For each vacuum circuit of a glass lifter we want one block that joins four things: the reserve tank, the hand slide valve, the pump's check valve and the pump's vacuum switch. It sits inside a sheet-steel box, flat against the wall.

Take the tank fitting's hole in the wall as datum. The slide valve's hole is 40 mm along from it. Both parts come through the wall from outside and have G1/4 studs 7 mm long. Two M4 screws, also from outside, pass the wall 19 mm along, 10 mm above and below the line of the holes.

The check valve (G1/4) and the switch (M5, 5 mm long) must leave along the wall in opposite directions, the check valve on the tank's side. Vacuum is up to 0.73 bar, and all threads get sealant. The passage should be at least 4 mm. 600 a year.

A solid block replaces a string of tees, with fewer joints to leak. It is 80 mm of 30 mm square 6061 bar, sawn to length, so only holes need machining. Aluminium drills fast and stands damp air.

One 6 mm gallery runs along the middle. It is drilled 66 mm deep from the check valve's end, through the bottom of that port, and stops under the slide valve. From the other end the M5 port's own drill meets the same valve port. Every air passage therefore ends in a used port, and no cross hole needs a plug.

The tank and valve ports are tapped G1/4, 10.5 mm deep for 7 mm studs, and drilled 16 mm deep, which opens them into the gallery, whose axis lies 15 mm below the face.

The two M4 screws stand between the ports. Their holes pass more than 5 mm to the side of the gallery, so they can't leak. A drilling jig keeps the 40 mm spacing that the box wall expects.

The model, in CadQuery:

```python
"""Manifold. One gallery joins the check valve, the tank, the pump's switch and the slide valve; z = 0 lies on the box's wall.
x = 0 is the block's middle, 14 mm from the tank fitting's hole toward the slide valve's."""

import math
import cadquery as cq

G14 = 13.16
TAP_DRILL = {4: 3.3, 5: 4.2, 6: 5, 8: 6.8, 10: 8.5, G14: 11.8}
BLOCK = 30
BLOCK_L = 80
BLOCK_TANK = -14
BLOCK_VALVE = 26
BLOCK_MID = 5
BLOCK_SCREW_Z = 10
GALLERY_D = 6
PORT_TAP = 10.5
PORT_DRILL = 16
GALLERY_L = 66
SMALL_TAP = 8
SMALL_DRILL = 10
SENSOR_DRILL = 14


def drilled(d, depth):
    """A blind hole with its drill's point, down from the origin."""
    point = d / 2 / math.tan(math.radians(59))
    return (
        cq.Workplane("XZ")
        .polyline([(0, 0), (d / 2, 0), (d / 2, -depth), (0, -depth - point)])
        .close()
        .revolve(360, (0, 0), (0, 1))
    )


def tapped(d, depth, drill_depth):
    return drilled(TAP_DRILL[d], drill_depth).union(
        cq.Workplane("XY").circle(d / 2).extrude(-depth)
    )


port = tapped(G14, PORT_TAP, PORT_DRILL)
screw = tapped(4, SMALL_TAP, SMALL_DRILL)
gallery = drilled(GALLERY_D, GALLERY_L)
sensor = tapped(5, SMALL_TAP, SENSOR_DRILL)

block = cq.Workplane("XY").rect(BLOCK_L, BLOCK).extrude(-BLOCK)
for x in (BLOCK_TANK, BLOCK_VALVE):
    block = block.cut(port.translate((x, 0, 0)))
for y in (-BLOCK_SCREW_Z, BLOCK_SCREW_Z):
    block = block.cut(screw.translate((BLOCK_MID, y, 0)))
for hole in (port, gallery):
    block = block.cut(
        hole.rotate((0, 0, 0), (0, 1, 0), -90).translate((-BLOCK_L / 2, 0, -BLOCK / 2))
    )
block = block.cut(
    sensor.rotate((0, 0, 0), (0, 1, 0), 90).translate((BLOCK_L / 2, 0, -BLOCK / 2))
)

result = block
```
